- Drives the steering gear of a robot's wheel unit from a gearmotor above it.
- Datum: the motor's mounting face, z up, mm.
- Gear: 60 teeth, module 1.5, 20° pressure angle, toothed from z -25 to -14. Its axis is 60 from the motor's.
- Motor shaft: 10 diameter, down to z -25, with a key 3 x 3 x 16 from z -20 to -4.
- The motor's spigot ends at z -3, and the pocket's floor is at z -28.
- Motor and pinion go in together, down a 35 bore.
- Torque here is 7.5 N m, 15 at the peak, in both directions. The wheel's position is held through these teeth.
- Greased, in a sealed chamber; 200 a year.

Centre distance and gear fix 20 teeth. Their tips measure 33, which passes the 35 bore with 1 mm all round.

At the peak the teeth carry 15 N m / 15 mm = 1,000 N. Over 11 mm of shared width that is about 190 MPa at the root, and the load reverses, so I use 42CrMo4, hobbed and then induction-hardened on the teeth. The tooth thickness is reduced by 0.06 for backlash, which keeps the wheel's play small.

The toothed part is 12 long, so it covers the gear's full width. Above it a plain hub of 24 diameter brings the length to 21. That leaves 1 mm under the motor's spigot and 3 above the floor.

The hub is there for an M5 set screw at 16.5 from the bottom. It presses on the key, and holds the pinion on the shaft without marking it. The keyway is broached right through.

The model, in FreeCAD:

```python
"""Steering pinion. z = 0 is its lower, toothed end, 25 below the motor's mounting face; z points up to the motor."""

import math
import FreeCAD as App
import Part
from FreeCAD import Vector

MODULE = 1.5
PINION_TEETH = 20
GEAR_T = 12
BACKLASH = 0.06
PINION_L = 21
PINION_BORE = 10
PINION_SCREW_AT = 16.5
PINION_KEY = (3, 16, 1.8)


def hub_keyway(shaft_d, key, z0, z1):
    depth = shaft_d / 2 + key[0] - key[2] + 0.25
    return Part.makeBox(depth, key[0], z1 - z0, Vector(0, -key[0] / 2, z0))


def spline(points):
    curve = Part.BSplineCurve()
    curve.interpolate(points)
    return curve.toShape()


def involute(teeth, z):
    """Outline of a 20 degree spur gear with a tooth on +x."""
    pitch_r, pressure = MODULE * teeth / 2, math.radians(20)
    base, tip, root = pitch_r * math.cos(pressure), pitch_r + MODULE, pitch_r - 1.25 * MODULE

    def roll(r):
        a = math.acos(min(base / r, 1))
        return math.tan(a) - a

    def half(r):
        return (math.pi * MODULE / 2 - BACKLASH) / (2 * pitch_r) + roll(pitch_r) - roll(r)

    def at(r, a):
        return Vector(r * math.cos(a), r * math.sin(a), z)

    radii = [root + (tip - root) * k / 5 for k in range(6)]
    step = 2 * math.pi / teeth
    edges = []
    for k in range(teeth):
        a = k * step
        edges += [
            spline([at(r, a - half(r)) for r in radii]),
            Part.makeLine(at(tip, a - half(tip)), at(tip, a + half(tip))),
            spline([at(r, a + half(r)) for r in radii[::-1]]),
            Part.makeLine(at(root, a + half(root)), at(root, a + step - half(root))),
        ]
    return Part.Face(Part.Wire(edges))


def pinion_blank(ease=0.3):
    """Turned blank; square outside corners get a lead-in. Around the teeth the lead-in cones run on past the tips."""
    bore, hub, tip = PINION_BORE / 2, 24 / 2, MODULE * (PINION_TEETH + 2) / 2
    over = 0.5
    outline = [
        (bore + ease, 0),
        (tip - ease, 0),
        (tip + over, ease + over),
        (tip + over, GEAR_T - ease - over),
        (tip - ease, GEAR_T),
        (hub, GEAR_T),
        (hub, PINION_L - ease),
        (hub - ease, PINION_L),
        (bore + ease, PINION_L),
        (bore, PINION_L - ease),
        (bore, ease),
    ]
    points = [Vector(r, 0, z) for r, z in outline]
    half = Part.Face(Part.makePolygon(points + points[:1]))
    blank = half.revolve(Vector(0, 0, 0), Vector(0, 0, 1), 360)
    # the seam lies in a tooth gap
    return blank.rotated(Vector(0, 0, 0), Vector(0, 0, 1), 180 / PINION_TEETH)


pinion = involute(PINION_TEETH, 0).extrude(Vector(0, 0, PINION_L))
pinion = pinion.common(pinion_blank())
pinion = pinion.cut(hub_keyway(PINION_BORE, PINION_KEY, 0, PINION_L))
screw = Part.makeCylinder(5 / 2, 10, Vector(3, 0, PINION_SCREW_AT), Vector(1, 0, 0))  # set screw on the key
pinion = pinion.cut(screw)

result = pinion
Part.show(result)
```
